- One jaw of a cup gripper: a pinion drives it, and it carries a finger. It slides 5 mm either way along x.
- Datum: pinion axis at x = y = 0; z = 0 on top of the guide's carriages.
- Pinion: module 0.5, 24 teeth, 20 degrees, from z = 0.2 to 5.8.
- Two carriages, 16 by 12 mm, centred at x = -8 and 8, y = 14; each has M2 threads at y = 10 and 18, only 1.5 mm deep.
- The finger's root sits at z = 7, over x = 6 to 24 and y = -15.5 to 15.5, with M3 screws at x = 12.5 and 19.9, y = 11.2. It also passes over the opposite jaw, whose top there is z = 6.
- Fixed stops stand at x = ±17.1 to ±21, y within ±7.5, up to z = 2. The jaw must meet one at each end, 0.1 mm past its stroke.
- A cover's wall stands at y = 21.25.
- 83 N at the cup, z = 74. Made 240 times a year.

Small teeth that work all day under 83 N call for steel, so the jaw is milled from C45 flat bar, its teeth are cut, and it is blackened. Ten teeth cover the 10 mm stroke with some in hand.

The bar is 36 mm long, 6 mm thick at the tail and 7 mm under the finger. That 1 mm pad lifts the finger's root clear of the opposite jaw.

Both stops act on the rack itself. Its tail, at x = -12, meets one when the jaw shuts. A rebate 2.5 mm deep under the nose lets the other stop pass with 0.5 mm above it, and the rebate's end, at x = 12, meets that stop when the jaw opens. The rebate's rounded corner lies beyond the stop's edge, so flat meets flat.

The M2 heads sink into counterbores whose floor is set for 4 mm screws, which end 0.2 mm short of the floor of the carriages' shallow holes.

CAD program (CadQuery, mm):

```python
"""Rack. A jaw: the rack that the pinion drives, with a pad for the finger. Shut, its tail meets one of the body's stops; open, the end of its rebate meets the other. Here z counts from the arm's tool flange: the top of the carriages, z = 0 in the brief, is z = 124 (JAW_BACK)."""

import math
import cadquery as cq

BODY_FRONT = 118
GUIDE_Y = 14
GUIDE_HIGH = 6
CARRIAGE = 16
CARRIAGES = (-CARRIAGE / 2, CARRIAGE / 2)  # two a jaw carry the finger's leverage
MODULE, PINION_TEETH, BACKLASH, RACK_TEETH = 0.5, 24, 0.05, 10
PITCH_RADIUS = MODULE * PINION_TEETH / 2
JAW_BACK = BODY_FRONT + GUIDE_HIGH
JAW_FRONT = 130
JAW_PAD = 1
JAW_TAIL = -12
JAW_NOSE = 24
JAW_TOP = 20.8
REBATE_TOP, REBATE_DEEP, REBATE_ROUND = 9, 2.5, 1.5  # under a rack's nose
CARRIAGE_THREAD = 1.5
FINGER_SCREWS, FINGER_SCREW_Y = (12.5, 19.9), 11.2
ROOT_INNER = 6

CLEARANCE = {2: 2.4, 2.5: 2.9, 3: 3.4, 4: 4.5, 5: 5.5, 6: 6.6, 8: 9, 10: 11}

PRESSURE = math.radians(20)

CARRIAGE_SCREW = 4
CARRIAGE_SEAT = JAW_BACK + CARRIAGE_SCREW - CARRIAGE_THREAD + 0.2  # the screws stop short of the floor of the carriage's holes

RACK_GAPS = [math.pi * MODULE * k for k in range(-RACK_TEETH // 2, RACK_TEETH // 2 + 1)]

tips, roots = PITCH_RADIUS - MODULE, PITCH_RADIUS + 1.25 * MODULE
gap = lambda y: (math.pi * MODULE / 2 + BACKLASH) / 2 + (PITCH_RADIUS - y) * math.tan(PRESSURE)
top = JAW_FRONT + JAW_PAD

outline = [(JAW_TAIL, tips)]
for x in RACK_GAPS:
    outline += [(x - gap(tips), tips), (x - gap(roots), roots), (x + gap(roots), roots), (x + gap(tips), tips)]
outline += [(JAW_NOSE, tips), (JAW_NOSE, JAW_TOP), (JAW_TAIL, JAW_TOP)]

beside_pad = cq.Workplane("XY", origin=(JAW_TAIL, 0, JAW_FRONT)).box(
    ROOT_INNER - JAW_TAIL, JAW_TOP + 1, JAW_PAD + 1, centered=False
)
rebate = (
    cq.Workplane("XY", origin=(-JAW_TAIL, 0, JAW_BACK))
    .box(JAW_NOSE, REBATE_TOP, REBATE_DEEP, centered=False)
    .edges("|Z")
    .fillet(REBATE_ROUND)
)

rack = (
    cq.Workplane("XY", origin=(0, 0, JAW_BACK))
    .polyline(outline)
    .close()
    .extrude(top - JAW_BACK)
    .cut(beside_pad)
    .cut(rebate)
)

rack = (
    rack.copyWorkplane(cq.Workplane("XY", origin=(0, 0, top)))
    .pushPoints([(x, GUIDE_Y + y) for x in CARRIAGES for y in (-4, 4)])
    .cboreHole(CLEARANCE[2], 4.2, top - CARRIAGE_SEAT)
)

# A thread stands at its major diameter
rack = (
    rack.copyWorkplane(cq.Workplane("XY", origin=(0, 0, top)))
    .pushPoints([(x, FINGER_SCREW_Y) for x in FINGER_SCREWS])
    .hole(3)
)

result = rack
```
